Front end of a 60 mm servo motor. It carries the front bearing and bolts the motor to a machine. Datum: mounting face and shaft axis.

- Machine: 60 mm square face, pilot 50 h7 and 3 mm high, four M5 screws on a 70 mm circle at the corners, heads behind the flange.
- Bearing 6202 (15 × 35 × 11): front face 3.5 mm behind the datum; held both ways. Against its front face turns the shaft's circlip, 1 mm thick; its lugs sweep a 21.5 mm circle, and it is fitted from the front before the seal.
- Lip seal 15 × 24 × 5: flush with the pilot's end.
- Stator housing: face 8 mm behind, bore 55 mm, M3 threads at (16.8, 26.5) and every 90° round. Their screws enter from the front and must not touch the machine.
- Windings begin 18 mm behind; three pegs at 25.8 mm radius reach 1.1 mm further forward.
- Loads: at the bearing 241 N radial and 90 N axial either way, with 60 N of forward preload on top; 6.7 N m from housing to machine.
- The housing joint is IP65.
- 20,000 a year.

The flange has to centre three things on one axis: pilot, bearing and housing. At 20,000 a year I die-cast it in A380 and turn the fits and their faces, on 0.5 mm of stock.

- The bearing sits against a shoulder in front and a circlip behind. Its hub is 41 mm outside, leaving 3 mm round the 35 mm seat.
- Eight ribs tie the hub to the spigot across a cored pocket. With a recess in the pilot, it avoids a thick lump: 4 mm of metal stands in front of the bearing and 5.5 mm in front of the pocket.
- The 3 mm spigot has 0.03 mm of play in the housing. Its groove leaves 0.8 mm for a 1 mm O-ring cord.
- The ears are 5.5 mm thick. Behind them, corner flutes clear the M5 heads.
- The M3 heads lie in notches 4 mm deep, so a 3 mm head stays 1 mm below the mounting face. At 31.4 mm radius, peak torque is only 53 N a screw.

The model, in CadQuery:

```python
"""Front flange."""

from math import cos, radians, sin
import cadquery as cq

FRAME = 60
FLUTE_WALL, FLUTE_R, LOBE_R = 20, 4.75, 1.5
SCREW_X, SCREW_Y = 16.8, 26.5  # the M3 frame screws stand in a pinwheel
M3_CLEAR = 3.4
DRAFT, CORE_DRAFT, STOCK, CAST_R = 1, 3, 0.5, 1
LEAD_IN = 0.5
ROOT_R = 0.6
Z_HOUSING = -8
BOLT_CIRCLE, BOLT_HOLE, PILOT_D, PILOT_H = 70, 5.5, 49.99, 3
EAR_T, EAR_R, EAR_EDGE, NOTCH_W, NOTCH_DEPTH = 5.5, 3.5, 0.4, 7, 4
FRONT_SEAT_D = 55
SPIGOT_L = 3
SPIGOT_PLAY = 0.03
GROOVE_W = 1.3
GROOVE_DEPTH = 0.8
GROOVE_AT = 1.3
FRONT_BEARING = (15, 35, 11)
LIP_SEAL = (15, 24, 5)
Z_FRONT_BEARING = -3.5
Z_COLLAR = Z_FRONT_BEARING - FRONT_BEARING[2]
FLANGE_HUB_D, Z_FLANGE_HUB, FLANGE_RIBS = 41, -17.5, 8
BORE_CLIP = (37, 1.5, 3.4, 5.4)
CLIP_PLAY = 0.1


def polar(r, angle):
    return r * cos(radians(angle)), r * sin(radians(angle))


def pinwheel(x, y):
    return [(x, y), (-y, x), (-x, -y), (y, -x)]


FRAME_SCREWS = pinwheel(SCREW_X, SCREW_Y)
BOLTS = pinwheel(*polar(BOLT_CIRCLE / 2, 45))


def outline(points):
    """A closed outline; a third number rounds that corner."""
    corners = [point[:2] for point in points]
    sketch = cq.Sketch().polygon(corners + corners[:1])
    for x, y, corner in (point for point in points if len(point) == 3):
        sketch = sketch.reset().vertices(cq.selectors.NearestToPointSelector((x, y, 0))).fillet(corner)
    return sketch.reset()


def half_section(points):
    """A closed outline of (radius, z), revolved about Z; a third number rounds that corner."""
    return cq.Workplane("XZ").placeSketch(outline(points)).revolve(360, (0, 0, 0), (0, 1, 0))


def outside_of(profile, to_z, reach=FRAME):
    """What the lathe takes from outside a profile, back to the free end at to_z."""
    return half_section([(profile[0][0], to_z), *profile, (reach, profile[-1][1]), (reach, to_z)])


def inside_of(profile):
    """What the lathe takes from inside a profile."""
    return half_section([(0, profile[0][1]), *profile, (0, profile[-1][1])])


def ring_section(inner, outer, z0, z1):
    return half_section([(inner / 2, z0), (outer / 2, z0), (outer / 2, z1), (inner / 2, z1)])


def spigot(seat_d, z, way, inner_r):
    """Turned profile of a spigot that stands on the face at z: end face, lead-in, fit and shoulder."""
    r, end = (seat_d - SPIGOT_PLAY) / 2, z + way * SPIGOT_L
    return [(inner_r, end), (r - LEAD_IN, end), (r, end - way * LEAD_IN), (r, z)]


def o_ring_groove(seat_d, z, way):
    middle = z + way * GROOVE_AT
    return ring_section(seat_d - 2 * GROOVE_DEPTH, seat_d + 1, middle - GROOVE_W / 2, middle + GROOVE_W / 2)


def frame_section():
    """The square of the frame, with a flute in each corner for the heads of the mounting screws."""
    sides = zip(pinwheel(FRAME / 2, -FLUTE_WALL), pinwheel(FRAME / 2, FLUTE_WALL), pinwheel(FLUTE_WALL, FLUTE_WALL))
    return outline([(*point, r) for side in sides for point, r in zip(side, (LOBE_R, LOBE_R, FLUTE_R))])


FLANGE_SPIGOT = spigot(FRONT_SEAT_D, Z_HOUSING, -1, 23.5)
FLANGE_PILOT = [(10, PILOT_H), (PILOT_D / 2 - LEAD_IN, PILOT_H), (PILOT_D / 2, PILOT_H - LEAD_IN), (PILOT_D / 2, 0)]
Z_SEAL_FLOOR = PILOT_H - LIP_SEAL[2]
FLANGE_BEARING_SEAT = [(FRONT_BEARING[1] / 2 + LEAD_IN, Z_FLANGE_HUB), (FRONT_BEARING[1] / 2, Z_FLANGE_HUB + LEAD_IN),
                       (FRONT_BEARING[1] / 2, Z_FRONT_BEARING), (14, Z_FRONT_BEARING)]
FLANGE_SEAL_SEAT = [(LIP_SEAL[1] / 2 + LEAD_IN, PILOT_H), (LIP_SEAL[1] / 2, PILOT_H - LEAD_IN),
                    (LIP_SEAL[1] / 2, Z_SEAL_FLOOR), (11.5, Z_SEAL_FLOOR), (11.5, Z_FRONT_BEARING)]


def flange_casting():
    nose, skirt, floor = PILOT_H + STOCK, Z_HOUSING - SPIGOT_L - STOCK, -2.5
    hub, seat = FLANGE_HUB_D / 2, FRONT_BEARING[1] / 2 - STOCK
    ears = cq.Sketch().rect(FRAME, FRAME).vertices().fillet(EAR_R).reset()
    casting = cq.Workplane("XY", origin=(0, 0, -EAR_T)).placeSketch(ears).extrude(EAR_T + STOCK, taper=DRAFT)
    casting = casting.union(
        cq.Workplane("XY", origin=(0, 0, -EAR_T)).placeSketch(frame_section())
        .extrude(Z_HOUSING + EAR_T - STOCK, taper=DRAFT)
    )
    casting = casting.union(half_section([
        (0, nose), (PILOT_D / 2 + STOCK, nose), (PILOT_D / 2 + STOCK + 0.2, 0), (FRONT_SEAT_D / 2 + STOCK + 0.2, Z_HOUSING),
        (FRONT_SEAT_D / 2 + STOCK, skirt), (hub + 0.3, skirt), (hub, Z_FLANGE_HUB), (0, Z_FLANGE_HUB)]))

    # Ribbed pocket round the bearing hub, recess in the pilot and cored bores
    bays = (
        cq.Sketch()
        .circle(24.8)
        .circle(hub + 0.3, mode="s")
        .parray(23, 0, 360, FLANGE_RIBS)
        .rect(6, 1.8, mode="s")
        .reset()
        .vertices()
        .fillet(1.4)
        .reset()
    )
    pocket = (
        cq.Workplane("XY", origin=(0, 0, skirt))
        .transformed(rotate=(0, 0, 180 / FLANGE_RIBS))
        .placeSketch(bays)
        .extrude(floor - skirt, taper=CORE_DRAFT)
        .faces(">Z")
        .edges()
        .fillet(ROOT_R)
    )
    casting = (
        casting.cut(pocket)
        .cut(half_section([(hub + 0.8, skirt), (hub + 2, skirt + 1.2, CAST_R), (23.8, skirt + 1.2, CAST_R), (25, skirt)]))
        .cut(half_section([(14.5, nose), (15.5, STOCK, CAST_R), (21, STOCK, CAST_R), (22, nose)]))
        .cut(inside_of([(11.6, nose), (11.3, Z_SEAL_FLOOR + STOCK), (10.9, Z_SEAL_FLOOR + STOCK), (11.1, Z_FRONT_BEARING + 0.5),
                        (14.3, Z_FRONT_BEARING + 0.5, CAST_R), (15, Z_FRONT_BEARING - STOCK),
                        (seat - 0.5, Z_FRONT_BEARING - STOCK), (seat + 0.2, Z_FLANGE_HUB)]))
    )

    # Notches for the heads of the frame screws
    length = 8
    notch = (
        cq.Workplane("XY", origin=(SCREW_X, SCREW_Y + length / 2, -NOTCH_DEPTH))
        .slot2D(length + NOTCH_W, NOTCH_W, 90)
        .extrude(NOTCH_DEPTH + 1, taper=-CORE_DRAFT)
    )
    for turn in (0, 90, 180, 270):
        casting = casting.cut(notch.rotate((0, 0, 0), (0, 0, 1), turn))
    return casting


flange = (
    flange_casting()
    .cut(outside_of(FLANGE_SPIGOT, Z_FLANGE_HUB))
    .cut(o_ring_groove(FRONT_SEAT_D, Z_HOUSING, -1))
    .cut(inside_of(FLANGE_BEARING_SEAT))
    .cut(ring_section(FRONT_BEARING[1] - 1, BORE_CLIP[0], Z_COLLAR, Z_COLLAR - BORE_CLIP[1] - CLIP_PLAY))
    .cut(outside_of(FLANGE_PILOT, PILOT_H + 1))
    .cut(inside_of(FLANGE_SEAL_SEAT))
)
flange = (
    flange.faces("|Z")
    .filter(lambda face: abs(face.Center().z) < 0.01)
    .map(lambda face: face.outerWire())
    .edges()
    .chamfer(EAR_EDGE)
)
flange = (
    flange.copyWorkplane(cq.Workplane("XY", origin=(0, 0, PILOT_H)))
    .pushPoints(BOLTS)
    .hole(BOLT_HOLE)
    .pushPoints(FRAME_SCREWS)
    .hole(M3_CLEAR)
)

result = flange
```
